- A shaker's tray stands on four such cranks. They keep it level and stop it rotating while a driven crank of 1.8 mm throw moves it round.
- Datum: turning axis, top of the upper bearing; heights in mm.
- Two bearings 10x26x8; the lower one sits 48 below the upper. A 40 mm spacer holds their outer rings apart.
- The tray's bearing, 8x22x11, has its underside at 28, on the offset axis.
- Neither end may have play.
- Room: a 21 mm bore for 13 mm below the lower bearing; a 13 mm pocket reaching 10 mm above the tray's bearing; a fixed ring of 22 mm bore up to 18; the tray bearing's holder, with an 18 mm hole, from 26.
- The crank must be held still from the side during tightening.
- Load: 4.4 x 0.0018 x 262² / 4 = 136 N sideways and 197 N endwise at the tray's bearing.
- Condensation, 4 to 40 °C.
- 8,000 a year.

The throw must match the driven crank, so the pin is offset by 1.8 mm. It is turned in one piece with the shaft, from 42CrMo4, and the journals are ground.

The 15 mm collar rests on the upper bearing's inner ring. The pin's 11 mm shoulder, offset, reaches 5.5 + 1.8 = 7.3 mm from the axis and so stays inside the collar's 7.5 mm.

Both journals are 9.99 mm, ground to g5, 9.989 to 9.995 mm. The load turns with the crank and presses each inner ring against the same side of its journal, so neither ring needs a press fit to keep it from creeping. A press fit would be too tight for the upper bearing, which has only 0.002 to 0.013 mm of radial clearance: a 10.01 mm journal would widen the inner ring by about 0.01 mm, and a k5 one, up to 10.007 mm, could still do so. The g5 journal overlaps the smallest ring by 0.003 mm and widens it by about 0.002 mm. The lower ring can slide as an M8 lock nut draws it up and removes the play. An M6 lock nut holds the tray's bearing on its 7.99 mm pin. Both threads start 2.5 mm inside the rings, so the nuts clamp the rings before the thread ends.

A 4 mm cross hole at 21 mm, just above the fixed ring, takes a bar while the nuts are turned.

Bending is greatest in the upper bearing: (136 x 37.5 + 197 x 1.8) / 98 = 56 MPa, low for this steel.

Bare, this steel would rust in condensation. The crank is therefore coated with rust-preventing oil before the bearings go on. Its collar and lower thread end are waxed once the M8 nut is tight, before the crank goes into its bore, where they can't be reached. The upper thread end and the cross hole are waxed once the M6 nut is tight.

The part in build123d (millimetres):

```python
"""Idler."""

from build123d import *

THROW = 1.8  # half the orbit
IDLER_BEARING, COLUMN_BEARING = (10, 26, 8), (8, 22, 11)  # 6000; 30/8, with two rows and no end play
JOURNAL_FIT = 0.01  # g5: the load turns with the crank, so no inner ring needs a press fit
IDLER_SPAN = 48
IDLER_HEAD, IDLER_PIN, TOMMY_Z, TOMMY_D = 25, 28, 21, 4  # a bar in the cross hole holds the idler while its nuts are turned
IDLER_LOW, IDLER_TOP = -IDLER_SPAN - IDLER_BEARING[2], IDLER_PIN + COLUMN_BEARING[2]
IDLER_THREAD, PIN_THREAD, IDLER_STUD, PIN_STUD, RUN_OUT = 8, 6, 11, 8.5, 2  # the studs start inside the rings


def outline(*corners):
    """A face through (x, y) corners, anticlockwise; a third number rounds its corner."""
    face = Face(Wire.make_polygon([c[:2] for c in corners]))
    for x, y, r in (c for c in corners if len(c) == 3):
        face = face.fillet_2d(r, [face.vertices().sort_by_distance((x, y, 0))[0]])
    return face


def section(*corners):
    """An outline of (radius, height) corners, to be revolved about z."""
    return Plane.XZ * outline(*corners)


def idler_profile():
    """Both rings slide on their journals, and the nut draws the lower one up until the two bearings have no end play."""
    r, stud, end = IDLER_BEARING[0] / 2, IDLER_THREAD / 2, IDLER_LOW - IDLER_STUD
    slip, step = r - JOURNAL_FIT / 2, IDLER_LOW + RUN_OUT + 0.5
    return [(stud - 0.8, end), (stud, end + 0.8), (stud, step), (slip, step), (slip, 0), (r + 2.5, 0), (r + 2.5, IDLER_HEAD)]


def idler_pin_profile():
    r, stud, step, end = (COLUMN_BEARING[0] - JOURNAL_FIT) / 2, PIN_THREAD / 2, IDLER_TOP - RUN_OUT - 0.5, IDLER_TOP + PIN_STUD
    return [(r + 1.5, IDLER_HEAD), (r + 1.5, IDLER_PIN), (r, IDLER_PIN), (r, step), (stud, step), (stud, end - 0.7), (stud - 0.7, end)]


def round_bar(profile):
    """The solid inside a turned profile that runs from the bottom up."""
    return Solid.revolve(section((0, profile[0][1]), *profile, (0, profile[-1][1])), 360, Axis.Z)


# 42CrMo4, oiled against rust before the bearings go on; collar, cross hole and thread ends are waxed in assembly
with BuildPart() as idler:
    add(round_bar(idler_profile()))
    with Locations((0, THROW)):
        add(round_bar(idler_pin_profile()))
    with Locations(Plane.YZ), Locations((0, TOMMY_Z)):
        Hole(TOMMY_D / 2)

result = idler.part
```
